The upper frame of our vehicle is bolted to the chassis at four points. Please design the foot for one of them.

Datum is the foot's middle. Below lies a chassis pad, 120 × 50 mm and 12 mm thick, with an M10 thread 42 mm to each side along its length. At two of the four points an 8 mm dowel stands 9 mm proud in the middle; it only guides the frame on to its screws. Above, a 40 mm wide tube is welded on, square to the foot's length and over its middle.

The foot carries 3.6 kN down or 1 kN up, with 190 N m of tilt along its length. The screws are M10 × 20. The frame must come off for repair. 240 a year.

What fixes the thickness is the dowel. It stands 9 mm proud and the tube closes the hole above it, so a 10 mm plate leaves it 1 mm of room. The same 10 mm leaves 10 mm of an M10 × 20 screw for the pad's thread.

The plate copies the pad's 120 × 50 mm outline. Its screws stand 22 mm outside the tube, where a key reaches them from above. The tilt pulls on one screw with 190 / 0.084 = 2.3 kN, and lifting adds 0.5 kN. Over 22 mm that bends the 50 × 10 mm section to about 73 MPa, which S235 takes easily.

The dowel hole is 8.5 mm and the screw holes 11 mm, since four feet on a welded frame never match four pads exactly. The blanks are laser-cut, and drilled after welding. The dowel hole is drilled from below until its full 8.5 mm is 10 mm deep, or the dowel strikes the cone at its end. The drill's point then runs 2.5 mm into the tube and leaves a pinhole in its 2 mm wall, which does no harm over the plate.

CAD program (FreeCAD, mm):

```python
"""Frame foot. The origin is the middle of its underside, and z points up to the tube."""

import FreeCAD as App
import Part
from FreeCAD import Vector

CLEAR = {3: 3.4, 4: 4.5, 5: 5.5, 6: 6.6, 8: 9, 10: 11, 12: 13.5}  # clearance holes
PAD = (120, 50)
FOOT_T = 10
PAD_HOLES = [(-42, 0), (42, 0)]
DOWEL = 8
size = PAD
t = FOOT_T
holes = {CLEAR[10]: PAD_HOLES, DOWEL + 0.5: [(0, 0)]}
corner = 4

plate = Part.makeBox(size[0], size[1], t, Vector(-size[0] / 2, -size[1] / 2, 0))
if corner:
    upright = [e for e in plate.Edges if abs(e.CenterOfMass.z - t / 2) < 1e-6]
    plate = plate.makeFillet(corner, upright)
for d, points in holes.items():
    for x, y in points:
        plate = plate.cut(Part.makeCylinder(d / 2, t + 2, Vector(x, y, -1)))

result = plate
Part.show(result)
```
